Under a drone's belly two small cameras watch the ground as a stereo pair, and they need a common support that fixes their spacing independently of the thin plastic cover. From the midpoint between them, the cameras are at x ±26, each with a 4 mm square boss 2 mm long on its back, its corners rounded to 0.5 mm. A bead of silicone bonds each boss to the support. An infrared ranger sits at the midpoint. Its back ends 1 mm short of the plane where the bosses begin, and its 1.5 mm lead leaves straight backward in a soft sleeve that needs a 4 mm hole. The cameras weigh 3 g each, and vibration is the only other load. Yearly need: 60.

With nothing in the way but a lead, a straight strip is enough: 62 mm long, 10 mm wide, with round ends. It is laser-cut from 2 mm 6061 aluminium, which keeps the 52 mm spacing when the cover flexes.

Two 4.2 mm square holes with 0.5 mm corners take the camera bosses and, once the silicone has filled the 0.1 mm of play on each side, stop them from shifting and turning. The lead passes through a 4 mm hole in the middle, so it needs no detour round the edge. That hole leaves 3 mm of metal on each side, plenty for two 3 g cameras.

CAD program (build123d, mm):

```python
"""Belly camera bar."""

from functools import cache
from math import atan2, degrees
from build123d import *

EYE_KEY = 4
CAMERA_BAR = (10, 2)
BELLY_EYE = (26, 78)
ADD = Mode.ADD
CUT = Mode.SUBTRACT
SIDES = (1, -1)


def span(size):
    return size if isinstance(size, tuple) else (-size, size)


def both(*points):
    """The points and their mirror images in x."""
    return [(s * p[0], *p[1:]) for p in points for s in SIDES]


def pegs(d, z0, z1, at=((0, 0),), mode=ADD):
    add([Solid.make_cylinder(d / 2, z1 - z0, Plane((p[0], p[1], z0))) for p in at], mode=mode)


def holes(d, z0, z1, at=((0, 0),)):
    pegs(d, z0, z1, at, CUT)


def block(x, y, z, r=0, along=Axis.Z, mode=ADD):
    """A block between the given limits, its edges along one axis rounded."""
    (x0, x1), (y0, y1), (z0, z1) = sorted(span(x)), sorted(span(y)), sorted(span(z))
    box = Solid.make_box(x1 - x0, y1 - y0, z1 - z0, Plane((x0, y0, z0)))
    add(box.fillet(r, box.edges().filter_by(along)) if r else box, mode=mode)


def oval(length, width):
    with BuildSketch() as s:
        SlotOverall(length, width)
    return s.sketch


def prism(sketch, z0, z1, plane=Plane.XY, mode=ADD):
    add([Solid.extrude(f, plane.z_dir * (z1 - z0)) for f in (plane.offset(z0) * sketch).faces()], mode=mode)


def band(points, width):
    """A strip with round ends through the points."""
    with BuildSketch() as s:
        for a, b in zip(points, points[1:]):
            run = Vector(b) - Vector(a)
            add(Pos((Vector(a) + Vector(b)) / 2) * Rot(0, 0, degrees(atan2(run.Y, run.X))) * oval(run.length + width, width))
    return s.sketch


def camera_bar(points):
    """Ties a stereo pair together, so that both float in their cover as one"""
    with BuildPart() as p:
        prism(band(points, CAMERA_BAR[0]), 0, CAMERA_BAR[1])
        with Locations(points[0], points[-1]):
            block(EYE_KEY / 2 + 0.1, EYE_KEY / 2 + 0.1, (0, CAMERA_BAR[1]), 0.5, mode=CUT)
        if len(points) == 2:      # for the lead of the ranger between them
            holes(4, 0, CAMERA_BAR[1])
    return p.part


@cache
def make_belly_camera_bar():
    return camera_bar(both((BELLY_EYE[0], 0)))


result = make_belly_camera_bar()
```
